This cover closes the nose of a milling spindle, amid chips and cutting fluid. It clamps the front bearing and seals against a nut turning at 25,000 rpm, too fast for any rubbing seal. Distances run forward from the barrel's front face.

- Barrel: 80 mm outside, 55 mm bore with a 2.5 mm chamfer at its mouth, where sealing air arrives at 1.5 bar. M3 threads at 37 mm radius, at 90, 165, 270 and 345°, clockwise from the top, seen from the front.
- Bearing: 55 mm outer ring with a 50.2 mm bore, front face 4.5 mm inside the barrel. Only this ring may be pressed. Spacers between it and a second bearing behind are ground to hold the 4.5 mm.
- Nose nut: 40.5 mm hub running in to the bearing; 51 mm rim whose rear face is 5.0 mm ahead. That face has a groove from 43.2 to 47.4 mm diameter, 1.5 mm deep.
- Tool release pushes the bearing's outer ring forward with up to 5.1 kN.
- Two M2.5 holes through the cover's flange, at 33.5 mm radius, at 30 and 60°, are closed by set screws 4 mm long.
- Make 300 a year.

With no rubbing lip allowed, the seal is a narrow crooked gap with air blowing out of it. A ridge 1.8 mm wide and 1.5 mm high stands in the nut's groove, and every gap is 0.15 mm.

Air from the barrel's chamfer enters four 1.5 mm holes, slanted at 35°, and reaches a groove in the cover's bore. The groove lies close behind the ridge, so the air leaves toward the nose.

The spigot is 54.95 mm across and 4.52 mm long, 0.02 mm more than the depth to the bearing, so the screws squeeze the outer ring. Its last 0.8 mm is bored to 49 mm to stay clear of the inner ring.

The release force puts 1.3 kN on each M3 screw. Tightening pulls harder, with about 2.2 kN in grade 8.8. Under a 5.5 mm head that is 2,200 / 14.7 = 150 MPa, which 7075-T6 carries easily. The 7 mm flange keeps 3.5 mm below the heads, which sit in notches in the rim. The cover is turned, milled, drilled, tapped and anodised against cutting fluid.

The part in FreeCAD (millimetres):

```python
"""Front cover.

z runs to the rear from the cover's front face, so the barrel's front face lies at z = 7; x points to the top.
NUT_Z, COVER_Z, BARREL_Z and FRONT_BEARING_Z count to the rear from the shaft's tool face.
"""

import FreeCAD as App
import Part
from FreeCAD import Vector

EDGE = 0.4  # chamfer on turned edges
SLIP = 0.05  # play of spigots and guides
Y, Z = Vector(0, 1, 0), Vector(0, 0, 1)


def steps(*rows, bore=False):
    """Contour from rows of (diameter, end[, front chamfer, rear chamfer]), with its proud corners chamfered."""
    way, start, points = -1 if bore else 1, 0, []
    beside = [-1000 * way, *(row[0] for row in rows), -1000 * way]
    for k, (d, end, *chamfers) in enumerate(rows):
        front, rear = (max(0, min(c, way * (d - other) / 2)) for c, other in zip(chamfers or (EDGE, EDGE), beside[k::2]))
        points += [(d - 2 * way * front, start), (d, start + front), (d, end - rear), (d - 2 * way * rear, end)]
        start = end
    return list(dict.fromkeys((round(d, 3), round(z, 3)) for d, z in points))


def bores(*rows):
    return steps(*rows, bore=True)


def around(count, start=0):
    return [start + k * 360 / count for k in range(count)]


NUT_Z = 10.5
COVER_Z = 16.5
BARREL_Z = 23.5
FRONT_BEARING_Z = 28
NUT_D = 51
BARREL_D = 80
COVER_SCREW = dict(d=3, length=10, head=5.5, key=2.5, hole=3.4, counterbore=6.5)
FRONT_BEARING = dict(bore=35, od=55, width=10, ball=5.5, balls=18)
WALL_R, COVER_ANGLES = 37, (-15, 90, 165, 270)
BLANK_R = 33.5
BLANK_ANGLES = (30, 60)
BLANK_D = 2.5
GAP, RIM_W, RIDGE_W, RIDGE_H, NUT_T, HUB_D = 0.15, 1.8, 1.8, 1.5, 8, 40.5
PINCH = 0.02  # the spacers are ground to suit the measured bearings, so that the cover squeezes the outer rings by this
COVER_T = BARREL_Z - COVER_Z
COVER_L = FRONT_BEARING_Z + PINCH - COVER_Z
RIDGE_OD = NUT_D - 2 * (RIM_W + GAP)
RIDGE_ID, RECESS_D, RECESS_DEPTH = RIDGE_OD - 2 * RIDGE_W, NUT_D + 2 * GAP, NUT_Z + NUT_T + GAP - COVER_Z
NOTCH_DEPTH = 3.5
PURGE_D = 1.5
PURGE_L = 7
PURGE_SLANT = 35
PURGE_ANGLES = around(4, 45)
PURGE_Z = COVER_T + 1.4
PURGE_GROOVE_Z = RECESS_DEPTH + 2.5
COVER = dict(
    outside=steps((BARREL_D, COVER_T, 0.8, 0.2), (FRONT_BEARING["od"] - SLIP, COVER_L)),
    inside=bores((RECESS_D, RECESS_DEPTH - RIDGE_H, 0.2, 0), (RIDGE_ID, RECESS_DEPTH, 0, 0), (HUB_D + 2 * GAP, COVER_L - 0.8, EDGE, 0), (49, COVER_L, 0, 0)),
    recesses=[(HUB_D + 4, PURGE_GROOVE_Z, 2)])


def polar(z, angle=0, r=0):
    return App.Placement(Vector(), App.Rotation(Z, angle)) * App.Placement(Vector(r, 0, z), App.Rotation())


def radial(z, angle, r):
    """A place on the round whose z points outward and whose x points to the rear."""
    return polar(z, angle, r) * App.Placement(Vector(), App.Rotation(Y, 90) * App.Rotation(Z, 180))


def circle_of(shape, z, angles, r):
    return [shape.transformed(polar(z, angle, r).toMatrix()) for angle in angles]


def turned(outside, inside, recesses=()):
    points = [Vector(d / 2, 0, z) for d, z in outside + inside[::-1]]
    part = Part.Face(Part.makePolygon(points + points[:1])).revolve(Vector(), Z, 360)
    for d, z, width in recesses:
        part = part.cut(Part.makeCylinder(d / 2, width, Vector(0, 0, z - width / 2)))
    return part


def annulus(od, bore, height, z):
    base = Vector(0, 0, z)
    return Part.makeCylinder(od / 2, height, base).cut(Part.makeCylinder(bore / 2, height, base))


def slot(separation, width, height):
    x, r = separation / 2, width / 2
    return Part.Face(Part.Wire([
        Part.LineSegment(Vector(-x, -r, 0), Vector(x, -r, 0)).toShape(),
        Part.Arc(Vector(x, -r, 0), Vector(x + r, 0, 0), Vector(x, r, 0)).toShape(),
        Part.LineSegment(Vector(x, r, 0), Vector(-x, r, 0)).toShape(),
        Part.Arc(Vector(-x, r, 0), Vector(-x - r, 0, 0), Vector(-x, -r, 0)).toShape(),
    ])).extrude(Vector(0, 0, height))


cover = turned(**COVER)

# labyrinth groove
cover = cover.cut(annulus(RECESS_D, RIDGE_OD, RIDGE_H, RECESS_DEPTH - RIDGE_H)).removeSplitter()

# rim notches
notch = slot(4, COVER_SCREW["counterbore"], NOTCH_DEPTH)
for tool in circle_of(notch, 0, COVER_ANGLES, WALL_R + 2):
    cover = cover.cut(tool)

screw_hole = Part.makeCylinder(COVER_SCREW["hole"] / 2, COVER_T)
for tool in circle_of(screw_hole, 0, COVER_ANGLES, WALL_R):
    cover = cover.cut(tool)

blank_hole = Part.makeCylinder(BLANK_D / 2, COVER_T)
for tool in circle_of(blank_hole, 0, BLANK_ANGLES, BLANK_R):
    cover = cover.cut(tool)

purge = Part.makeCylinder(PURGE_D / 2, 2 * PURGE_L, Vector(0, 0, -PURGE_L))
slant = App.Placement(Vector(), App.Rotation(Y, PURGE_SLANT))
for angle in PURGE_ANGLES:
    place = radial(PURGE_Z, angle, FRONT_BEARING["od"] / 2) * slant
    cover = cover.cut(purge.transformed(place.toMatrix()))

result = cover.removeSplitter()
Part.show(result)
```
